This plate closes the driven end of a robot's washing-brush hood, 600 a year; coordinates are x, z from the brush axis. Hood and chain cover, 1.5 mm thick, meet end to end on its edge and together follow (−114, −6), (−114, 107), (−76, 107), (−76, 125), (60, 125), (60, 107), (91, 107), (113, −6), (66, −6), (57, −58), (−60, −58), (−69, −6) outside. The 20 mm shaft must drop out downward with its bearing, which bolts on with M8 at (±35.5, 0) and takes a 306 N chain pull; a 42 mm motor passes through at (−86, 79) and slides 1 mm toward the shaft and 4 mm away. M5 screws enter a beam at (−102.5, 6), (−102.5, 26), (−102.5, 46) and a water bar at (98, 3); M5 threads hold the motor's mount at (−81, 30), (−42, 96) and the cover at (71, 56), (−56, −20). It works in spray.

Everything at this end refers to the shaft, so one flat plate holds it all. I take 8 mm 6061: it gives M8 and M5 screws a full 8 mm of thread, and its edge is wide enough for hood and cover to meet on. The laser cuts the outline, and a drill jig makes the screw holes and threads.

The outline stays 1.9 mm inside the given line, the skin's 1.5 mm plus 0.4 mm to slide.

The shaft sits in a 24 mm opening that runs straight down and out through the lower edge, flaring at the mouth. The bearing's screws lie outside this slot, so once they are out the brush drops with its bearing still on it.

The motor's opening is 44 mm wide, 1 mm clear on each side. It runs out through the upper corner along the line from the shaft, so the motor can slide to tension the chain. A closed hole there would leave only a thin, useless bridge.

CAD program (CadQuery, mm):

```python
"""Drive plate. The origin is on the brush axis; y is the brief's z, and the thickness runs along z, from the brush's side outward."""

import cadquery as cq

CLEAR = {4: 4.5, 5: 5.5, 6: 6.6, 8: 9.0}
BEAM_W, BEAM_H, BEAM_ROWS = 20, 60, (-20, 0, 20)
WALL, WALL_LOW, SHOULDER, CROWN = -114, -4, 107, 125
CROWN_IN, CROWN_OUT, SHOULDER_OUT, SKIRT_OUT, SKIRT_LOW = -76, 60, 91, 113, -6
HOOD_T, HOOD_BEND, CROWN_BEND, HOOD_RETURN = 1.5, 4, 8.5, 21
HOOD_LINE = [(WALL, SHOULDER), (CROWN_IN, SHOULDER), (CROWN_IN, CROWN), (CROWN_OUT, CROWN), (CROWN_OUT, SHOULDER), (SHOULDER_OUT, SHOULDER), (SKIRT_OUT, SKIRT_LOW)]
SKID_LOW = -64
SKID_T = 6
PAN_LOW = SKID_LOW + SKID_T
PAN_LINE = [(66, SKIRT_LOW), (57, PAN_LOW), (-60, PAN_LOW), (-69, SKIRT_LOW)]
END_T = 8
HEAD_BEAM = (WALL + HOOD_T + BEAM_W / 2, WALL_LOW + BEAM_H / 2)
BAR_W = 12
BAR_BORE_Z = 16.5
BAR_SCREW_Z = 7.5
BAR_AT = (SKIRT_OUT - HOOD_RETURN + BAR_W / 2, SKIRT_LOW + HOOD_T + BAR_BORE_Z)
SHAFT_HOLE = 24
UNIT_BOLTS = 71
CHAIN_CENTRES = 116.6
CHAIN_ANGLE = 137.5
BRUSH_MOTOR_D = 42
SPACERS_AT = ((-81, 30), (-42, 96))
CHAIN_SLACK = 1
STANDOFFS_AT = ((71, 56), (-56, -20))


def inset(points, by):
    """A line of corners, moved to its right."""
    corners = [cq.Vector(*p) for p in points]
    rights = [cq.Vector((b - a).y, -(b - a).x).normalized() for a, b in zip(corners, corners[1:])]
    pairs = zip([rights[0], *rights], [*rights, rights[-1]])
    return [(p + (m + n) * (by / (1 + m.dot(n)))).toTuple()[:2] for p, (m, n) in zip(corners, pairs)]


def cap_line():
    """Once round the cap, clockwise."""
    return [(WALL, SKIRT_LOW), *HOOD_LINE, *PAN_LINE]


END_PLATE_SCREWS = [(HEAD_BEAM[0], HEAD_BEAM[1] + row) for row in BEAM_ROWS] + [(BAR_AT[0], BAR_AT[1] - BAR_BORE_Z + BAR_SCREW_Z)]
END_PLATE_THREADS = {8: [(s * UNIT_BOLTS / 2, 0) for s in (-1, 1)], 5: [*SPACERS_AT, *STANDOFFS_AT]}

line, edge = cap_line(), HOOD_T + 0.4
w, mouth = SHAFT_HOLE / 2, PAN_LOW + edge

# The crown's two folds are rounder than the others.
plate = (
    cq.Workplane("XY")
    .polyline(inset([line[-1], *line, line[0]], edge)[1:-1])
    .close()
    .extrude(END_T)
    .edges("|Z and (not >Y)")
    .fillet(HOOD_BEND + edge)
    .edges("|Z and >Y")
    .fillet(CROWN_BEND)
)

# the motor's pocket is open to the corner, for the chain's take-up
pocket = (
    cq.Workplane("XY")
    .transformed(rotate=(0, 0, CHAIN_ANGLE))
    .center(CHAIN_CENTRES - CHAIN_SLACK + BRUSH_MOTOR_D, 0)
    .slot2D(3 * BRUSH_MOTOR_D + 2, BRUSH_MOTOR_D + 2)
    .extrude(END_T)
)

slot = (
    cq.Workplane("XY")
    .moveTo(-w, 0)
    .threePointArc((0, w), (w, 0))
    .lineTo(w, mouth + 3)
    .lineTo(w + 6, mouth - 3)
    .lineTo(-w - 6, mouth - 3)
    .lineTo(-w, mouth + 3)
    .close()
    .extrude(END_T)
)

plate = plate.cut(pocket).cut(slot)
for d, places in {CLEAR[5]: END_PLATE_SCREWS, **END_PLATE_THREADS}.items():
    plate = plate.cut(cq.Workplane("XY").pushPoints(places).circle(d / 2).extrude(END_T))

result = plate
```
